Side wall of a tow robot's frame, with a driven wheel's bearing housing outside and its gearbox inside. Datum: floor under the axle; (y rearward, z up), mm.

- Housing and gearbox: 80 mm spigots, entering 6 and 5 mm, at (0, 205). Eight M8 on a 104 circle; four M6 at ±48, ±48.
- 12 mm cross plates: outer faces y -330 and 175; 40 mm tabs at z 250, 390 and 190, 350.
- Floor plate: 10 thick, underside z 125, rising ahead of y -190 to z 148 at y -318; 40 mm tabs at y -120 and 100.
- Hood: hinge bush 16 outside at (195, 425); gas-spring pin, M8, at (-195, 468).
- Cross bars on top, z 460: M6 at y -237 and 72.
- Outside brackets: M5 at y -214, -52, 110, z 433; y -280, z 214, 409.
- Wheel load 2.0 kN, 123 outside; torque 320 N m. Tyre 410 across, 23 clear of the wall.
- Hands must reach motor plugs at (-170, 309), a driver the actuator pin at (-44, 285).
- Outdoor use; 120 a year.

The wall takes 2.0 kN × 123 mm = 246 N m from the wheel, and both spigots must share one bore. Their 6 and 5 mm add up to 11, so I use 12 mm S235, which leaves 1 mm between them.

The outline is laser-cut, with notches 0.4 mm longer than the tabs so that the frame locates itself for welding. A laser-cut hole is no bearing fit, so the 80 mm seat is bored on the mill to H7, with 0.5 mm chamfers to start the spigots.

The hinge sits 20 mm behind the wall's rear edge, so a rounded ear of 12 mm radius reaches out to it and leaves 4 mm round the bush. A second ear rises above the top edge for the gas spring. The M6 threads go 15 mm deep into the top edge, midway through the thickness.

A 290 × 90 mm window with 30 mm corners lets a hand in to the plugs. It stays 46 mm above the housing's 124 mm flange. A 24 mm hole lets the driver reach the actuator's pin. Both serve only with the wheel off, as its tyre stands 23 mm from the wall and covers them.

The model, in FreeCAD:

```python
"""Side plate. Drawn in (y, z)"""

import math
import FreeCAD as App
import Part
from FreeCAD import Vector

SIDES = (1, -1)  # left, right
PITCH = {3: 0.5, 4: 0.7, 5: 0.8, 6: 1, 8: 1.25, 10: 1.5, 12: 1.75, 16: 2}
TAP_DRILL = {3: 2.5, 4: 3.3, 5: 4.2, 6: 5, 8: 6.8, 10: 8.5, 12: 10.2}
CLEAR = {3: 3.4, 4: 4.5, 5: 5.5, 6: 6.6, 8: 9, 10: 11, 12: 13.5, 16: 17.5}
LEAD_IN = 0.5
HINGE_Y = 195
HINGE_Z = 425
HINGE_R = 12
HINGE_BUSH_D = 16
STRUT_LOW = (-195, 468)
STRUT_R = 14
AXLE_Z = 205
FRAME_T = 12
FRONT_Y = -330
FRONT_LOW = 148
REAR_Y = 175
FRAME_TOP = 460
FLOOR_Z = 125
FLOOR_T = 10
FLOOR_KINK_Y = -190
FLOOR_TOP = FLOOR_Z + FLOOR_T
ACCESS_D, SIDE_WINDOW, SIDE_WINDOW_AT = 24, (290, 90), (-55, 358)
TAB_L = 40
TAB_PLAY = 0.4
FRONT_TABS = (250, 390)
REAR_TABS = (190, 350)
FLOOR_TABS = (-120, 100)
LUG_H = 150
FENDER_Y = (-234, 130)
FENDER_SCREW_Z = 433
FENDER_EDGE = 20
FENDER_SCREWS = (FENDER_Y[0] + FENDER_EDGE, sum(FENDER_Y) / 2, FENDER_Y[1] - FENDER_EDGE)
OUTRIGGER_Z = (205, 418)
OUTRIGGER_SCREW_Y = -280
OUTRIGGER_EDGE = 9
OUTRIGGER_SCREWS = (OUTRIGGER_Z[0] + OUTRIGGER_EDGE, OUTRIGGER_Z[1] - OUTRIGGER_EDGE)
SPIGOT_D = 80
DRIVE_PCD = 104
DRIVE_SCREWS = 8
REDUCER_SCREWS = [(x * 48, y * 48) for x in SIDES for y in SIDES]
ACTUATOR_PIN = (-44, FLOOR_TOP + LUG_H)
BAR_Y = (-237, 72)
BAR_SCREW_DEPTH = 15


def turned_about(centre, point, angle):
    """A point (y, z), given from the centre, after a turn about +x."""
    c, s = math.cos(math.radians(angle)), math.sin(math.radians(angle))
    return centre[0] + point[0] * c - point[1] * s, centre[1] + point[0] * s + point[1] * c


DRIVE_HOLES = [turned_about((0, 0), (DRIVE_PCD / 2, 0), (k + 0.5) * 360 / DRIVE_SCREWS) for k in range(DRIVE_SCREWS)]


def block(centre, width, height):
    """A block as thick as the plate, about a centre (y, z)."""
    return Part.makeBox(width, height, FRAME_T, Vector(centre[0] - width / 2, centre[1] - height / 2, 0))


def holes(shape, places, d, depth=FRAME_T, way=Vector(0, 0, 1)):
    return shape.cut([Part.makeCylinder(d / 2, depth, Vector(*place), way) for place in places])


def blind_threads(shape, places, size, depth, way):
    """Tapped to that depth, and drilled three pitches deeper."""
    shape = holes(shape, places, size, depth, way)
    return holes(shape, places, TAP_DRILL[size], depth + 3 * PITCH[size], way)


strut_y, strut_z = STRUT_LOW
outline = Part.Wire([
    Part.makePolygon([
        Vector(strut_y - STRUT_R, strut_z),
        Vector(strut_y - STRUT_R, FRAME_TOP),
        Vector(FRONT_Y, FRAME_TOP),
        Vector(FRONT_Y, FRONT_LOW),
        Vector(FRONT_Y + FRAME_T, FRONT_LOW),
        Vector(FLOOR_KINK_Y, FLOOR_Z),
        Vector(REAR_Y, FLOOR_Z),
        Vector(REAR_Y, HINGE_Z - HINGE_R),
        Vector(HINGE_Y, HINGE_Z - HINGE_R),
    ]),
    # ear for the hood's hinge
    Part.Arc(
        Vector(HINGE_Y, HINGE_Z - HINGE_R),
        Vector(HINGE_Y + HINGE_R, HINGE_Z),
        Vector(HINGE_Y, HINGE_Z + HINGE_R),
    ).toShape(),
    Part.makePolygon([
        Vector(HINGE_Y, HINGE_Z + HINGE_R),
        Vector(REAR_Y, HINGE_Z + HINGE_R),
        Vector(REAR_Y - 25, FRAME_TOP),
        Vector(strut_y + STRUT_R, FRAME_TOP),
        Vector(strut_y + STRUT_R, strut_z),
    ]),
    # ear for the gas spring
    Part.Arc(
        Vector(strut_y + STRUT_R, strut_z),
        Vector(strut_y, strut_z + STRUT_R),
        Vector(strut_y - STRUT_R, strut_z),
    ).toShape(),
])
plate = Part.Face(outline).extrude(Vector(0, 0, FRAME_T))

tabs = [block((FRONT_Y, z), 2 * FRAME_T, TAB_L + TAB_PLAY) for z in FRONT_TABS]
tabs += [block((REAR_Y, z), 2 * FRAME_T, TAB_L + TAB_PLAY) for z in REAR_TABS]
tabs += [block((y, FLOOR_Z), TAB_L + TAB_PLAY, 2 * FLOOR_T) for y in FLOOR_TABS]
plate = plate.cut(tabs)

# gives a hand the motor's plugs and the actuator's pin
window = block(SIDE_WINDOW_AT, *SIDE_WINDOW)
window = window.makeFillet(30, [e for e in window.Edges if e.BoundBox.ZLength > FRAME_T / 2])
plate = plate.cut(window)

plate = holes(plate, [(0, AXLE_Z)], SPIGOT_D)  # H7: centres reducer and bearing housing
rims = [e for e in plate.Edges if isinstance(e.Curve, Part.Circle) and abs(e.Curve.Radius - SPIGOT_D / 2) < 0.01]
plate = plate.makeChamfer(LEAD_IN, rims)
plate = holes(plate, [(y, AXLE_Z + z) for y, z in DRIVE_HOLES], CLEAR[8])
plate = holes(plate, [(y, AXLE_Z + z) for y, z in REDUCER_SCREWS], CLEAR[6])
plate = holes(plate, [(HINGE_Y, HINGE_Z)], HINGE_BUSH_D)  # H7 for the bush
plate = holes(plate, [STRUT_LOW], 8)
plate = holes(plate, [ACTUATOR_PIN], ACCESS_D)  # for reamer and driver
plate = holes(plate, [*[(y, FENDER_SCREW_Z) for y in FENDER_SCREWS], *[(OUTRIGGER_SCREW_Y, z) for z in OUTRIGGER_SCREWS]], CLEAR[5])
plate = blind_threads(plate, [(y, FRAME_TOP, FRAME_T / 2) for y in BAR_Y], 6, BAR_SCREW_DEPTH, Vector(0, -1, 0))

result = plate
Part.show(result)
```
